A finger presses this button to lock or free a centrifuge rotor, and its height must show which: 2.5 mm proud of the lid when free, flush when locked. The fixed ring round its stem is 6 mm inside; its top face is zero. The lid's surface is at 4.9, with a 13 mm pocket. The button must land on the ring after 4.4 mm of travel and take a 44 N shove.

A 1 mm pin, 8 long, crosses the stem with its centre 1.7 below zero at rest, running in slots of the ring. It also holds a 2.5 mm rod that reaches up to 0.6 inside the button. Below, a cam with three 45 degree ridges, 8 across, waits at 3.1 below zero. The ridges run along the leading sides of three blades, each 1.1 mm wide, which stand in slots of the ring, one of them in line with the pin. Seen from above, the cam turns anticlockwise. The button must push it down and, once it is free, make it jump round with a click. Quantity: 500 a year.

Fingers, ethanol and steam reach this button, and it has fine milled teeth, so it is 303 stainless: turned, cross-drilled and milled.

The head is 12.7 across and 3 thick. At rest its top is at 7.4, 2.5 mm above the lid, and its underside is at 4.4, so it lands on the ring after the full travel. The 5.9 mm stalk slides in the ring, and a 2.6 mm bore takes the rod with room above its end.

The stalk ends in twelve V valleys, 90 degrees wide and 0.7 deep, one for each 30 degree step. They sit 7.5 degrees ahead of the cam's ridges. While the ring holds the cam, the ridges bear on the valleys' sides; once free, they slide about 0.4 mm up into them, which is the click. The pin's hole is 1 mm, for a press fit, with 0.5 mm of metal left above the valleys.

The model, in FreeCAD:

```python
"""Cap, upright. Heights are from the rotor's foot: the ring's top face, the brief's zero, is at 41.25."""

import FreeCAD as App
import Part
from FreeCAD import Vector

BODY_H = 51.5
RIM_H = 4.5
DISH_DEPTH = 10
RIM_GAP = 0.15
LID_Z = BODY_H + RIM_GAP
LID_FLOOR = RIM_H - DISH_DEPTH
CAP_D = 12.7
CAP_H = 3
CAP_EDGE = 0.4
PROUD = 2.5
STALK_D, STALK_BORE, STALK_BORE_Z, TOOTH_H, TOOTH_LEAD, STROKE = 5.9, 2.6, 43, 0.7, 7.5, 4.4
PIN_D = 1
PIN_WEB = 0.5
CAP_TOP_Z = LID_Z + LID_FLOOR + PROUD
STATIONS = 12
COVER = 1.2
RATCHET_TOP_Z = CAP_TOP_Z - CAP_H - STROKE
PIN_Z = RATCHET_TOP_Z - COVER - PIN_D / 2
VALLEY_Z = PIN_Z - PIN_D / 2 - PIN_WEB
BLADE_W = 1.1

STATION_ANGLES = [k * 360 / STATIONS for k in range(STATIONS)]

end, head_z, ridge = VALLEY_Z - TOOTH_H, CAP_TOP_Z - CAP_H, BLADE_W / 2
section = Part.makePolygon([
    Vector(0, 0, end),
    Vector(STALK_D / 2, 0, end),
    Vector(STALK_D / 2, 0, head_z),
    Vector(CAP_D / 2, 0, head_z),
    Vector(CAP_D / 2, 0, CAP_TOP_Z - CAP_EDGE),
    Vector(CAP_D / 2 - CAP_EDGE, 0, CAP_TOP_Z),
    Vector(0, 0, CAP_TOP_Z),
    Vector(0, 0, end),
])
cap = Part.Face(section).revolve(Vector(0, 0, 0), Vector(0, 0, 1), 360)
cap = cap.cut(Part.makeCylinder(STALK_BORE / 2, STALK_BORE_Z - end, Vector(0, 0, end)))
cap = cap.cut(Part.makeCylinder(PIN_D / 2, 2 * STALK_D, Vector(-STALK_D, 0, PIN_Z), Vector(1, 0, 0)))

# Valleys, a little ahead of the blades' ridges
profile = Part.makePolygon([
    Vector(0, ridge - TOOTH_H, end),
    Vector(0, ridge + TOOTH_H, end),
    Vector(0, ridge, end + TOOTH_H),
    Vector(0, ridge - TOOTH_H, end),
])
valley = Part.Face(profile).extrude(Vector(STALK_D, 0, 0))
cap = cap.cut([valley.rotated(Vector(0, 0, 0), Vector(0, 0, 1), a + TOOTH_LEAD) for a in STATION_ANGLES])

result = cap
Part.show(result)
```
